- The metal body of a driven floor roller. A polyurethane tread is moulded round it to 140 mm diameter. The tread can be moulded soundly up to 8 mm thick, and should be as thick as that allows.
- Shaft: 60 mm, with a rounded-end key 18 wide and 90 long that stands 4 mm proud.
- Along the shaft, from a 70 mm shoulder at 0 with a 0.6 mm radius in its corner, the next part is a 68 mm ring at 105.2 mm.
- Load: 16 kN from the floor; up to 32 kN and 1100 N m if the other driven roller on that side loses contact.
- Weight matters, since the unit is craned out of a van.
- Oil and coolant on the floor.
- 160 a year.

The tread limit fixes the rim: 140 − 2 × 8 = 124 mm. The width is 105 mm, which leaves 0.2 mm between the shoulder and the ring.

C45 suits the key. 1100 N m at 30 mm radius is 37 kN. Over the key's 72 mm straight length and about 3.5 mm of bearing height, that is 146 MPa on the keyway wall. The keyway is broached right through, 4.4 mm deep.

The core is turned from bar, and its rim is knurled, phosphated and primed so that the tread holds. A solid disc would be heavy, so eight 20 mm holes run through it on a 46 mm radius and take out about 2 kg. They leave 6 mm of steel to the bore and 6 mm to the rim. The pattern has nine places, and the keyway takes the ninth. Chamfers of 1 mm lead the bore on to the shaft and clear the 0.6 mm radius at the shoulder. Chamfers of 0.5 mm would be 0.1 mm too small for it: pushed that way, the core's edge would ride on the radius before its face met the shoulder.

The part in CadQuery (millimetres):

```python
"""Wide core."""

import math
import cadquery as cq

BORE_LEAD = 1  # lead-in chamfer of the bore; clears the 0.6 radius at the shaft's shoulder
WIDE_W = 105
CORE_D = 124  # leaves the thickest tread that moulds soundly
CORE_HOLES, CORE_HOLE_D, CORE_HOLE_R = 9, 20, 46  # lighten the wide cores; the keyway takes the place of one
CORE_HOLE_AT = [(CORE_HOLE_R * math.cos(2 * math.pi * k / CORE_HOLES), CORE_HOLE_R * math.sin(2 * math.pi * k / CORE_HOLES)) for k in range(1, CORE_HOLES)]
FRONT_BEARING = (60, 95, 18)  # bore, outside, width of the ball bearings in the free rollers on the same shaft; only the bore is used here, as the shaft's diameter
SHAFT_D = FRONT_BEARING[0]
KEYWAY = {18: (11, 7, 4.4, 0.5), 6: (6, 3.5, 2.8, 0.25), 5: (5, 3, 2.3, 0.25)}  # DIN 6885 by width: height, depth in shaft and in hub, edge
SHAFT_KEY_W = 18


def hub_keyway(bore, width, length):
    return cq.Workplane("XY").box(bore / 2 + KEYWAY[width][2], width, length, centered=(False, True, False))


core = (
    cq.Workplane("XY")
    .circle(CORE_D / 2)
    .circle(SHAFT_D / 2)  # H7
    .extrude(WIDE_W)
    .faces("|Z")
    .edges(cq.selectors.RadiusNthSelector(0))
    .chamfer(BORE_LEAD)
    .cut(hub_keyway(SHAFT_D, SHAFT_KEY_W, WIDE_W))
)
core = core.cut(cq.Workplane("XY").pushPoints(CORE_HOLE_AT).circle(CORE_HOLE_D / 2).extrude(WIDE_W))

result = core
```
